One stands on each side of a turning 200 mm wafer and holds its flip axis; 80 a year. Origin on the axis at the wafer-side face; x across, y up, in mm.

Base plate at y −331: M6 screws at x ±16, ±42 and 5 mm dowels at ±29, on a line 10 outward.

From outside:
- head bearing cartridge: 44.96 spigot, M3 on a 56 circle; ahead of it turns a 44 spindle nose
- cross-shaft bearing 22 × 7 at (0, −274)
- 10 mm liners (0, −300), (0, −317)
- M5 into the gusset (±12, −261)
- M4: hood (±46; −25, −165, −305), idler (22.5, −124), stops at radius 38.5, 18.3° below horizontal
- M3: saddles (−30; −80, −175, −270), throttle (−4.5; −190, −204), stay (±7.5, −54)

Jaw sensor M5 × 0.5 at (−9, −30), flush inside. The hood's 53.1 radius rim laps the edge. 50 N along the axis, 387 above the plate, may move it 0.5.

Stiffness along the flip axis sets the thickness. At 20 mm thick and 106 mm wide, the plate standing alone bends 50 × 387³ / (3 × 69,000 × 70,700) = 0.20 mm. At 14 mm it would be 0.58 mm, and the limit would hang on the gusset alone. The gusset, screwed on 70 mm up, shortens the free length and brings it nearer to 0.11 mm.

It is milled from 6061 plate. The cartridge bore, the shaft bearing's seat and the threads in the face are all cut from the outside, so one clamping keeps the two axes parallel.

The 45 mm cartridge bore runs straight through. In front of the cartridge it leaves 0.5 mm round the spindle's nose, which serves as a gap seal. The shaft bearing presses into a seat 7 mm deep and stops on a 2 mm shoulder.

The foot has M6 threads 14 mm deep, with 7 mm of metal on either side. Its dowel holes are reamed to 5.03 mm, so the upright slips over pins pressed into the base. The round top, 53 mm in radius, fits the hood's rim.

CAD program (CadQuery, mm):

```python
"""Upright. The flip axis is z; the face toward the wafer lies on z = 0."""

import math
import cadquery as cq

RING_PRESS = 0.01
SLIP = 0.03  # by which the sockets for a pair of dowels are reamed over
EDGE = 0.5
PITCH = {2: 0.4, 2.5: 0.45, 3: 0.5, 4: 0.7, 5: 0.8, 6: 1}
CLEAR = {2: 2.4, 2.5: 2.9, 3: 3.4, 4: 4.5, 5: 5.5, 6: 6.6, 8: 9}
COUNTERBORE = {2.5: 5, 3: 6, 4: 8, 5: 10, 6: 12, 8: 15}
LINER_OUTSIDE = 10
B608_OUTSIDE, B608_WIDTH = 22, 7
THROTTLE_HOLES = [(-7, 7.5), (7, 7.5)]
BASE_T = 16
FLIP_Z = 347
TOWER_H = FLIP_Z - BASE_T
UPRIGHT_R = 53
UPRIGHT_T = 20
HOOD_SCREW_X, HOOD_SCREW_Y = 46, (-25, -165, -305)
HOOD_SCREWS = [(x, y) for y in HOOD_SCREW_Y for x in (-HOOD_SCREW_X, HOOD_SCREW_X)]
UPRIGHT_BOLTS, UPRIGHT_DOWELS = (-42, -16, 16, 42), (-29, 29)
GUSSET_SCREWS = [(-12, 86), (12, 86)]
GUSSET_SINK = 6
DUCT_Z, HOSE_Z = 30, 47  # lined ways into a tower for its wires and its hose, under the cross shaft
TOWER_TIES = [(-30, y) for y in (-270, -175, -80)]  # beside the belt
JAW_SENSOR_AT = (-9, -30)
JAW_SENSOR_D = 5
JAW_SENSOR_THREAD = 8
THROTTLE_AT = (3, -197)
SHAFT_Z = 73
IDLER_X, IDLER_Y, ECCENTRICITY = 22.5, -130, 6  # it tightens belts from 649.5 to 651.4 long
IDLER_SCREW = (IDLER_X, IDLER_Y + ECCENTRICITY)
DOG_W = 10
STOP_R = 38.5
STOP_SLEEVE_OUTSIDE = 9
OVERTRAVEL = 4  # degrees from each level position to its stop; the dog's keyed bore may take 2 of them
STOP_ANGLE = OVERTRAVEL + math.degrees(math.asin((DOG_W + STOP_SLEEVE_OUTSIDE) / 2 / STOP_R))
STAY_Y = -44
STAY_SCREWS = [(-7.5, -10), (7.5, -10)]
CARTRIDGE_D = 45
CARTRIDGE_PCD = 56


def arch(radius, drop):
    """A tower's outline: round about the origin, straight below it."""
    return (
        cq.Workplane("XY")
        .moveTo(radius, 0)
        .threePointArc((0, radius), (-radius, 0))
        .lineTo(-radius, -drop)
        .lineTo(radius, -drop)
        .close()
    )


def polar(radius, angle):
    return radius * math.cos(math.radians(angle)), radius * math.sin(math.radians(angle))


def circle(diameter, count=4):
    return [polar(diameter / 2, 45 + 360 * k / count) for k in range(count)]


def tapped(part, points, size, depth):
    """Blind threads, with their core holes two pitches deeper."""
    return (
        part.pushPoints(points)
        .hole(size, depth)
        .pushPoints(points)
        .hole(size - PITCH[size], depth + 2 * PITCH[size])
    )


def throttle_places():
    """In a tower, with the flow upward."""
    return [(THROTTLE_AT[0] - y, THROTTLE_AT[1] + x) for x, y in THROTTLE_HOLES]


def stop_places():
    """On an upright, at both ends of the stop dog's sweep over the top."""
    return [polar(STOP_R, angle) for angle in (-STOP_ANGLE, 180 + STOP_ANGLE)]


upright = arch(UPRIGHT_R, TOWER_H).extrude(UPRIGHT_T).faces("<Z").edges().chamfer(EDGE)

upright = (
    upright.copyWorkplane(cq.Workplane("XY", origin=(0, 0, UPRIGHT_T)))
    .pushPoints([(0, 0)])
    .cskHole(CARTRIDGE_D, CARTRIDGE_D + 2 * EDGE, 90)
    .pushPoints([(0, SHAFT_Z - FLIP_Z)])
    .cboreHole(B608_OUTSIDE - 4, B608_OUTSIDE - RING_PRESS, B608_WIDTH)
    .pushPoints([(0, DUCT_Z - FLIP_Z), (0, HOSE_Z - FLIP_Z)])
    .hole(LINER_OUTSIDE)
    .pushPoints([(y, z - FLIP_Z) for y, z in GUSSET_SCREWS])
    .cboreHole(CLEAR[5], COUNTERBORE[5], GUSSET_SINK)
    .pushPoints([JAW_SENSOR_AT])
    .cboreHole(JAW_SENSOR_D, CLEAR[JAW_SENSOR_D], UPRIGHT_T - JAW_SENSOR_THREAD)  # M5 x 0.5
)
upright = tapped(upright, [*HOOD_SCREWS, IDLER_SCREW, *stop_places()], 4, 10)
upright = tapped(
    upright,
    [
        *circle(CARTRIDGE_PCD),
        *TOWER_TIES,
        *[(x, STAY_Y + y) for x, y in STAY_SCREWS],
        *throttle_places(),
    ],
    3,
    10,
)

upright = upright.copyWorkplane(cq.Workplane("XZ", origin=(0, -TOWER_H, UPRIGHT_T / 2)))
upright = tapped(upright, [(x, 0) for x in UPRIGHT_BOLTS], 6, 14)
upright = upright.pushPoints([(x, 0) for x in UPRIGHT_DOWELS]).hole(5 + SLIP, 10)

result = upright
```
